- Use: hinged guards close the sides of a packaging machine. Operators must see the stations through them, and the guards get knocked.
- Datum: across from the middle of the hinge post, up from the waist rail.
- Opening: 1,270 mm high. The next door begins 758 mm from the post's middle, and another door hangs on the same post.
- Hinges: centred 165 and 1,090 mm up. Each has a 23 mm barrel, 12.5 mm from the post's middle, that passes through the door's plane. Their leaves, 100 mm high, lie on the outside with M5 threads 55 mm across and 30 mm above and below centre.
- Handle: upright, M6 threads 600 mm apart, the lower one 95 mm up.
- Mass: 8 kg at most, for the hinges' friction.
- Temperature may vary by 20 °C. 150 a year.

Clear and hard to break means polycarbonate; acrylic would crack when knocked. A 6 mm sheet, 749 × 1,260 mm, weighs 6.8 kg and needs no frame, so a router makes the whole door in one set-up.

The hinge edge starts 3 mm from the post's middle, leaving 6 mm to the door on the other side. Two notches, 104 mm high, let the hinge barrels through with 1.5 mm to spare. Their inner corners are rounded to 5 mm, because a sharp corner starts cracks in polycarbonate.

The sheet grows more than steel: over the 925 mm between hinges, 20 °C makes 0.9 mm of difference. The 6 mm holes give each M5 screw 0.5 mm each way, 1 mm over the pair. Handle holes are 7 mm for M6 and sit 105 mm from the free edge.

The model, in OpenSCAD:

```openscad
// Door.

$fn = 96;

PANE_T = 6;
PANE_Z = 645;
PANE_H = 1260;
DOOR_W = 752;
DOOR_EDGE = 3;
HINGE_Z = [805, 1730];
HINGE_LEAF = [55, 30];
HANDLE_Z = 735;
HANDLE_SPAN = 600;
HANDLE_IN = 105;

module oblong(u0, u1, v0, v1, radius) {
    offset(r = radius) offset(delta = -radius)
        translate([u0, v0]) square([u1 - u0, v1 - v0]);
}

// y runs from the middle of the hinge post, z from the pane's lower edge.
module door_pane(width) {
    rotate([90, 0, 90])
        linear_extrude(PANE_T, center = true)
            difference() {
                oblong(DOOR_EDGE, width, 0, PANE_H, 3);

                for (z = HINGE_Z) {
                    // hinge notch, open at the pane's edge
                    oblong(DOOR_EDGE - 10, 25.5, z - PANE_Z - 52, z - PANE_Z + 52, 5);

                    for (s = [-1, 1])
                        translate([HINGE_LEAF[0], z - PANE_Z + s * HINGE_LEAF[1]])
                            circle(d = 6);
                }

                // handle holes
                for (z = [0, HANDLE_SPAN])
                    translate([width - HANDLE_IN, HANDLE_Z - PANE_Z + z])
                        circle(d = 7);
            }
}

door_pane(DOOR_W);
```
